Each of the 15 levels of a wafer magazine needs a left-hand rail on which its tray slides, dry and wiped with isopropanol; we need 450 a year, and any one must be replaceable by itself. It lies in a groove 11.4 mm high and 0.7 deep along the inner face of an aluminium side plate 8 thick and 223 deep; taking the groove's floor, lower edge and mid-depth as zero, the centred tray's edge is 1.7 out, an M4 plunger passes through at mid-depth 5.7 up, and the next groove starts 13 up. The tray is 1 thick, bevelled 1 x 30° under its edge, carries bars rising 8 above its underside, and leaves at the front or the rear, where a hand also feeds it in; it weighs 4.6 N, a 2 g bump adds 9.2 N, and each level must hold within 0.3.

At 450 a year no die pays, so the rail is laser cut from 304 sheet and bent to an 11 x 11 angle. The bare steel stands dry rubbing and isopropanol. Sheet of 1.2 mm leaves 0.5 beside the centred tray; 1.5 would leave 0.2. With the tray's bevel, the 1.2 bend radius still allows about 0.3 of play each way.

Two M2.5 threads, 88 either side of the middle, take screws from outside, so one rail can be changed alone. They are drilled after bending, from the ledge, so a bend error doesn't shift the level. A 4.5 hole passes the plunger.

At the rear the wall stops 1.5 short of the bend, so the ledge can turn down 30° as a lead-in. Its tip reaches 3.2 below the rail's underside and passes 0.6 above the bars of the tray below. A tongue 2 longer would drop 1 further and hit them.

The model, in build123d:

```python
"""Left rail. Its back is x = 0 and its underside z = 0."""

from build123d import *

SIDES = (-1, 1)
CLEAR = {2: 2.4, 2.5: 2.7, 3: 3.4, 4: 4.5}  # clearance holes
RAIL_LEG, RAIL_T, RAIL_R, RAIL_C = 11, 1.2, 1.2, 1.5
RAIL_FRONT, RAIL_REAR = -110.5, 103.5
TONGUE_Y, TONGUE_L, TONGUE_ANGLE, TONGUE_C = 105, 6, 30, 1
RAIL_SCREW_Y, RAIL_SCREW_Z = 88, 5.7
LOW = (Align.MIN, Align.MIN)


def facing(point, normal):
    """A place whose z axis points along normal."""
    return Plane(origin=point, z_dir=normal).location


heel = RAIL_R + RAIL_T
with BuildPart() as rail:
    with BuildSketch(Plane.XZ.offset(-RAIL_REAR)) as angle:
        Rectangle(RAIL_LEG, RAIL_LEG, align=LOW)
        with Locations((RAIL_T, RAIL_T)):
            Rectangle(RAIL_LEG, RAIL_LEG, align=LOW, mode=Mode.SUBTRACT)
        fillet(angle.vertices().sort_by_distance((0, 0))[0], heel)
        fillet(angle.vertices().sort_by_distance((RAIL_T, RAIL_T))[0], RAIL_R)
    extrude(amount=RAIL_REAR - RAIL_FRONT)
    # the ledge runs on and bends down as a lead-in
    with BuildSketch(Plane.XZ.offset(-TONGUE_Y)), Locations((heel, 0)):
        Rectangle(RAIL_LEG - heel, RAIL_T, align=LOW)
    extrude(amount=TONGUE_Y - RAIL_REAR)
    revolve(rail.faces().sort_by(Axis.Y)[-1], Axis((0, TONGUE_Y, -RAIL_R), (-1, 0, 0)), TONGUE_ANGLE)
    extrude(rail.faces().sort_by(Axis.Y)[-1], TONGUE_L)
    chamfer(rail.faces().sort_by(Axis.Y)[-1].edges().sort_by(SortBy.LENGTH)[:2], TONGUE_C)
    chamfer(rail.edges().filter_by(Axis.X).group_by(Axis.Z)[-1], RAIL_C)
    chamfer(rail.edges().filter_by(Axis.Z).group_by(Axis.Y)[0].sort_by(Axis.X)[-1], RAIL_C)
    with Locations(*[facing((0, s * RAIL_SCREW_Y, RAIL_SCREW_Z), (1, 0, 0)) for s in SIDES]):
        Hole(2.5 / 2)
    with Locations(facing((0, 0, RAIL_SCREW_Z), (1, 0, 0))):
        Hole(CLEAR[4] / 2)

result = rail.part
```
